Owners take the pipe off a pool cleaner's body to clear blockages, with wet hands and no tools. This nut holds the pipe.

Datum: the end of the body's threaded neck; heights run up the pipe.

- Neck thread: 53.2 mm over the crests, 51 mm at the root, 4 mm pitch, two turns.
- The nut presses on a split ring lying from 1.2 to 4.2 mm, 50.8 mm outside, and keeps that ring closed.
- It must slip over the pipe's 44 mm spigot.
- To fit the ring, the nut slides up the pipe until its lower end is above 4.2 mm. A keel blocks it at 26 mm.
- Room: 33 mm radius.
- Hand torque 3 N m; hose pull 80 N.
- Pool water and sun. We need 30,000 a year.

The keel and the ring's seat leave 26 − 4.2 = 21.8 mm for the parked nut, so I make it 19.8 mm long. The lip's 45.2 mm bore passes the 44 mm spigot, and its face presses on the split ring.

At 3 N m the nut pulls with about 3 / (0.2 × 0.053) = 280 N. With the hose's 80 N, two turns with 0.75 mm of overlap carry 360 / 247 mm² = 1.5 MPa, which polypropylene bears easily. It also stands chlorine. Sun makes plain polypropylene brittle, so the nut must be moulded in a coloured grade that is stabilised against sunlight.

The thread is only 0.95 mm deep. The moulded nut can therefore be stripped off a plain core, stretching by under 4%, and the mould needs no unscrewing gear.

For wet hands there are twelve grip ribs, standing 2 mm out from the 58.4 mm body. At 31.2 mm radius they stay inside the room.

The part in build123d (millimetres):

```python
"""Hand nut."""

import math
from build123d import *

DRAFT = 1
PLAY = 0.2  # a side, between moulded pieces
TAKE_UP = 1.2  # ring and keel stand so far clear of the body, so that all the hand nut's force bears on the gasket under the pipe's spigot
THREAD_R, THREAD_DEPTH, THREAD_PITCH, THREAD_TURNS, THREAD_L = 25.5, 1.1, 4, 2, 13
NUT_BORE_R, NUT_THREAD_DEPTH, NUT_R, NUT_LIP_T, NUT_LIP_R = 26.8, 0.95, 29.2, 2.6, 22.6
NUT_RIBS, NUT_RIB, NUT_MOUTH_R, LAND_SLOPE = 12, (2.6, 2), NUT_BORE_R + 0.5, 3
SPLIT_RING_H = 3


def tan(degrees):
    return math.tan(math.radians(degrees))


def outline(points, plane=Plane.XY, rounds=()):
    """A closed polygon; rounds gives a radius for each corner, 0 for a sharp one."""
    with BuildSketch(plane) as sketch:
        with BuildLine():
            Polyline(*points, close=True)
        make_face()
        for point, radius in zip(points, rounds):
            if radius:
                fillet(sketch.vertices().sort_by_distance(point)[0], radius)
    face = sketch.sketch.face()
    return face if face.normal_at().dot(plane.z_dir) > 0 else -face


def turned(points, rounds=()):
    """A body of revolution about Z from its half section."""
    return Solid.revolve(outline(points, Plane.XZ, rounds), 360, Axis.Z)


def thread(radius, depth, start, turns):
    """The ridge of the 53 x 4 closure thread: outward from a neck, or inward (depth below 0) from a nut's bore."""
    half, slope, root = 0.5 + abs(depth) * tan(30), tan(30), math.copysign(0.3, depth)
    crest = radius + depth + (0.08 if depth < 0 else 0)
    ridge = [(radius - root, start - half - 0.3 * slope), (crest, start - 0.5), (radius + depth, start + 0.5), (radius - root, start + half + 0.3 * slope)]
    with BuildPart() as part:
        with BuildLine() as helix:
            Helix(THREAD_PITCH, THREAD_PITCH * turns, radius, center=(0, 0, start))
        sweep(outline(ridge, Plane.XZ), helix.line, is_frenet=True)
    return part.part


def nut_thread(top, turns):
    """It bears on the lower flank of the thread of a neck that ends at top."""
    overlap = THREAD_R + THREAD_DEPTH - NUT_BORE_R + NUT_THREAD_DEPTH
    return thread(NUT_BORE_R, -NUT_THREAD_DEPTH, top - THREAD_PITCH * turns - 2.62 - overlap * tan(30), turns)


def land(radius):
    """The height of the nut's sloping foot, at a radius, over its outer edge."""
    return (NUT_R - radius) * tan(LAND_SLOPE)


def nut(room, turns):
    """A union nut, from the end of its neck at z = 0, with room under its lip."""
    top = room + NUT_LIP_T
    with BuildPart() as part:
        add(turned([(NUT_MOUTH_R, land(NUT_MOUTH_R) - THREAD_L), (NUT_R, -THREAD_L), (NUT_R - 0.3, top), (NUT_LIP_R + 0.4, top), (NUT_LIP_R, top - 0.4), (NUT_LIP_R, room),
                    (THREAD_R + PLAY, room), (THREAD_R + PLAY + 0.1, 1), (NUT_BORE_R - 0.1, 0.3), (NUT_BORE_R + 0.06, 0.8 - THREAD_L)], (0, 0, 2)))
        add(nut_thread(0, turns))
    return part.part


with BuildPart() as part:
    add(nut(TAKE_UP + SPLIT_RING_H, THREAD_TURNS))
    with BuildSketch(Plane.XY.offset(-THREAD_L)):
        with PolarLocations(NUT_R, NUT_RIBS):
            RectangleRounded(2 * NUT_RIB[1], NUT_RIB[0], 1)
    extrude(amount=THREAD_L + TAKE_UP + SPLIT_RING_H, taper=DRAFT)

result = part.part
```
